Behind a field robot's deck, a bracket on each side carries the rear scanner's shelf and one end of a cross bar, and steadies the rear post. Two a year.

Coordinates are (x from the robot's middle, z from the ground), in mm; the rear is negative.
- Post, 20 mm wide: M5 at (-449, 320) and (-449, 360).
- Cross bar's end: M5 at (-472, 367).
- Shelf, tilted 15 degrees: M4 at (-548, 417) and (-498, 404).
- Deck rail, 20 mm high and packed out to the bracket's plane: M5 at (-330, 335) and (-290, 335). Leads pass ahead of x = -280.
- An elastic cord passes an 8 mm grommet at (-472, 351).
- A knock on the rear structure puts 100 N along x between post and rail.

All these fixings share one upright plane, so a single flat plate can reach them. I cut it by laser from 5 mm 6061-T6 and drill the small holes afterwards.

The post alone would be a tall lever on its lower screws. An arm, 18 mm deep, therefore runs forward from the plate to the deck rail and ends at x = -281, behind the leads. It is pushed and pulled along its length, so 100 N makes less than 2 MPa, even across a screw hole. Two screws in the rail keep it in line.

Toward the rear the plate rises to the shelf's slope and puts both M4 holes on it. The middle of that part carries little, so a window saves weight. The cord's 8 mm hole lies between the post and the window, with three 3.4 mm holes below it.

The part in build123d (millimetres):

```python
"""Rear bracket, drawn flat: x is as on the robot, y is the height z from the ground, and z is the plate's thickness."""

import math
from build123d import *

X, Y, Z = Vector(1, 0, 0), Vector(0, 1, 0), Vector(0, 0, 1)


def turned(points, degrees, origin):
    c, s = math.cos(math.radians(degrees)), math.sin(math.radians(degrees))
    return [(origin[0] + u * c - v * s, origin[1] + u * s + v * c) for u, v in points]


CLEAR = {3: 3.4, 4: 4.5, 5: 5.5, 6: 6.6}  # ISO 273
PLATE = 5
RAIL_Z = 335
POST_BAR = (-472, 367)
UPRIGHT_X = -449
BRACKET_SCREW_Z = (320, 360)
ARM_END, ARM_HALF, RAIL_SCREWS = -281, 9, [(-330, RAIL_Z), (-290, RAIL_Z)]  # behind the leads
BRACKET_ARM = [(-440, RAIL_Z - ARM_HALF, 6), (ARM_END, RAIL_Z - ARM_HALF, 3), (ARM_END, RAIL_Z + ARM_HALF, 3), (-440, RAIL_Z + ARM_HALF, 6)]
REAR_BRACKET = [(-440, 306, 2), *BRACKET_ARM, (-440, 378, 2), (-462, 378, 3), (-474, 411, 6), (-556, 433, 8), (-556, 408, 8), (-545, 404, 4), (-490, 306, 4)]
CORD_EYE = (POST_BAR[0], 351)  # grommet of the elastic stay
REAR_WINDOW = [(-534, 405, 2), (-494, 395, 8), (-482, 378, 8), (-483, 330, 4), (-494, 330, 4)]
SHELF_AT, SHELF_TILT, SHELF_SCREWS = (-548, 432), -15, [(4, -14), (56, -14)]


def at(point=(0, 0, 0), way=Z, x=None):
    """A place whose z axis is way."""
    way = Vector(way).normalized()
    x = Vector(x) if x is not None else Y if abs(way.X) > 0.9 else X
    return Plane(Vector(point), x - way * x.dot(way), way).location


def on_z(z, points, way=1):
    return [at((x, y, z), Z * way) for x, y in points]


def outline(corners, plane=Plane.XY, chamfered=False):
    """A face through the corners; a third number rounds that corner, or chamfers it."""
    points, runs = [Vector(c[0], c[1]) for c in corners], []
    for k, (corner, p) in enumerate(zip(corners, points)):
        size = corner[2] if len(corner) > 2 else 0
        a, b = (points[k - 1] - p).normalized(), (points[(k + 1) % len(points)] - p).normalized()
        half = math.radians(a.get_angle(b)) / 2
        if not size:
            runs.append([p])
        elif chamfered:
            runs.append([p + a * size, p + b * size])
        else:
            back = size / math.tan(half)
            runs.append([p + a * back, p + (a + b).normalized() * (size / math.sin(half) - size), p + b * back])
    edges = []
    for run, following in zip(runs, runs[1:] + runs[:1]):
        if len(run) > 1:
            edges.append(Edge.make_line(*run) if len(run) == 2 else Edge.make_three_point_arc(*run))
        if (following[0] - run[-1]).length > 1e-6:
            edges.append(Edge.make_line(run[-1], following[0]))
    face = Face(Wire(edges))
    return plane.location * (face if face.normal_at().Z > 0 else -face)


def hole(d, depth, spots):
    """Holes that go in at the spots."""
    with Locations(*spots):
        Cylinder(d / 2, depth, align=(Align.CENTER, Align.CENTER, Align.MAX), mode=Mode.SUBTRACT)


def windows(outlines, depth):
    for corners in outlines:
        extrude(outline(corners), depth, mode=Mode.SUBTRACT)


with BuildPart() as bracket:
    extrude(outline(REAR_BRACKET), PLATE)
    windows([REAR_WINDOW], PLATE)
    hole(CLEAR[5], PLATE, on_z(PLATE, [POST_BAR] + RAIL_SCREWS + [(UPRIGHT_X, z) for z in BRACKET_SCREW_Z]))
    hole(CLEAR[4], PLATE, on_z(PLATE, turned(SHELF_SCREWS, SHELF_TILT, SHELF_AT)))
    hole(CLEAR[3], PLATE, on_z(PLATE, [(POST_BAR[0], z) for z in range(318, CORD_EYE[1], 11)]))
    hole(8, PLATE, on_z(PLATE, [CORD_EYE]))

result = bracket.part
```
